The crank pins of this rocking air engine sit on a ring that surrounds the cylinder. One piece must join the piston inside the cylinder to the ring outside it. All lengths are from the crank pin's axis.
- Cylinder at the inner end of the stroke: the bore's floor is 26.4 mm away on one side, and the open mouth 18.2 mm away on the other.
- Bore 7 mm at the floor; outside 10.3 mm at the mouth.
- Seal: a nitrile cup 3 mm long with a 3 mm hole, stretched on by hand, facing the floor.
- Ring: two seats 9.3 mm to either side of the cylinder's axis, 3 mm from the pin toward the mouth. ST2.2 screws come through them and reach to 8 mm.
- Thrust 11.5 N, 81 strokes a minute, oiled.
- 100,000 a year.

The ring is outside and the piston inside, so the rod has to go round the cylinder's mouth. That makes it a trident: a middle prong in the bore, two outer prongs beside the cylinder, and a bridge beyond the mouth.

The bridge starts at 19 mm, which leaves 0.8 mm to the mouth at the inner end of the stroke. The piston's tip ends at 25.5 mm, 0.9 mm from the floor, so little air is wasted.

I mould it in acetal, which slides in the bore if the rod leans. The middle prong has a cross section inside a 6.7 mm circle, so it guides without a thick core. The cup sits on a 3.2 mm neck. Its 3 mm hole is stretched slightly and grips.

The outer prongs are 5.2 mm across at the ring and slimmer behind. Their 1.7 mm pilot holes are 6 mm deep, a little more than the screws need, and are formed by slides.

The model, in CadQuery:

```python
"""Piston rod."""

from math import radians, tan
import cadquery as cq

DRAFT = 0.6
PILOT_D = 1.7
BORE = 7
ROD_TIP, ROD_HEAD, ROD_BACK, PRONG, RING_FACE, PRONG_PILOT = -25.5, 19, 24.5, 9.3, 3, 9  # from the crank pin
PISTON_CUP_L = 3
PISTON_NECK_D = 3.2


def taper(length, draft=DRAFT):
    return abs(length) * tan(radians(draft))


def pad(x0, y0, x1, y1, radius, z0, z1):
    """A rounded rectangular prism that narrows from z0 to z1."""
    inset = taper(z1 - z0)
    wide = cq.Sketch().rect(x1 - x0, y1 - y0).vertices().fillet(radius)
    narrow = cq.Sketch().rect(x1 - x0 - 2 * inset, y1 - y0 - 2 * inset).vertices().fillet(radius - inset)
    return (
        cq.Workplane("XY", origin=((x0 + x1) / 2, (y0 + y1) / 2, 0))
        .placeSketch(wide.moved(cq.Location((0, 0, z0))), narrow.moved(cq.Location((0, 0, z1))))
        .loft(ruled=True)
    )


def turned(profile):
    """A body of revolution about the x axis from its half section (length, radius)."""
    return cq.Workplane("XY").polyline(profile).close().revolve(360, (0, 0, 0), (1, 0, 0))


guide, neck = BORE / 2 - 0.15, ROD_TIP + 1.2
back = neck + PISTON_CUP_L

# head
crown = (
    cq.Workplane("YZ")
    .polyline([(-12, -2.5), (-1.5, -4.65), (1.5, -4.65), (12, -2.5), (12, 2.5), (1.5, 4.65), (-1.5, 4.65), (-12, 2.5)])
    .close()
    .extrude(30)
    .edges("|X and (>Z or <Z)")
    .fillet(8)
)
piston = (
    pad(ROD_HEAD, -PRONG - 2.3, ROD_BACK, PRONG + 2.3, 1.8, 0, 4.7)
    .mirror("XY", union=True)
    .intersect(crown)
)
for y0, y1 in ((-10, -0.7), (0.7, 10)):
    pocket = pad(ROD_HEAD + 1.5, y0, ROD_BACK - 1.5, y1, 0.6, 5, 0.9)
    piston = piston.cut(pocket).cut(pocket.mirror("XY"))

# cross-shaped shaft
cross = (
    cq.Workplane("YZ", origin=(ROD_TIP, 0, 0))
    .polyline([
        (4, 0.8), (0.8, 0.8), (0.75, 4),
        (-0.75, 4), (-0.8, 0.8), (-4, 0.8),
        (-4, -0.8), (-0.8, -0.8), (-0.75, -4),
        (0.75, -4), (0.8, -0.8), (4, -0.8),
    ])
    .close()
    .extrude(ROD_BACK - ROD_TIP)
)
shaft = (
    cq.Workplane("YZ", origin=(back + 1, 0, 0))
    .circle(guide)
    .extrude(ROD_HEAD + 0.5 - (back + 1))
    .intersect(cross)
)
piston = piston.union(shaft)

# tip, neck and guide disc
piston = piston.union(turned([
    (ROD_TIP, 0),
    (ROD_TIP, 1.8),
    (neck - 0.5, 2.2),
    (neck, 2.2),
    (neck, PISTON_NECK_D / 2),
    (back, PISTON_NECK_D / 2),
    (back + 0.04, guide),
    (back + 1.4, guide),
    (back + 1.5, 0),
]))

# prongs with their pilot holes
prong = turned([
    (RING_FACE, 0),
    (RING_FACE, 2.6),
    (RING_FACE + 3.5, 2.6),
    (RING_FACE + 4, 2.15),
    (ROD_HEAD + 1, 2.15),
    (ROD_HEAD + 1, 0),
])
for side in (-1, 1):
    piston = piston.union(prong.translate((0, PRONG * side, 0)))
pilots = (
    cq.Workplane("YZ", origin=(RING_FACE, 0, 0))
    .pushPoints([(-PRONG, 0), (PRONG, 0)])
    .circle(PILOT_D / 2)
    .extrude(PRONG_PILOT - RING_FACE)
)

result = piston.cut(pilots)
```
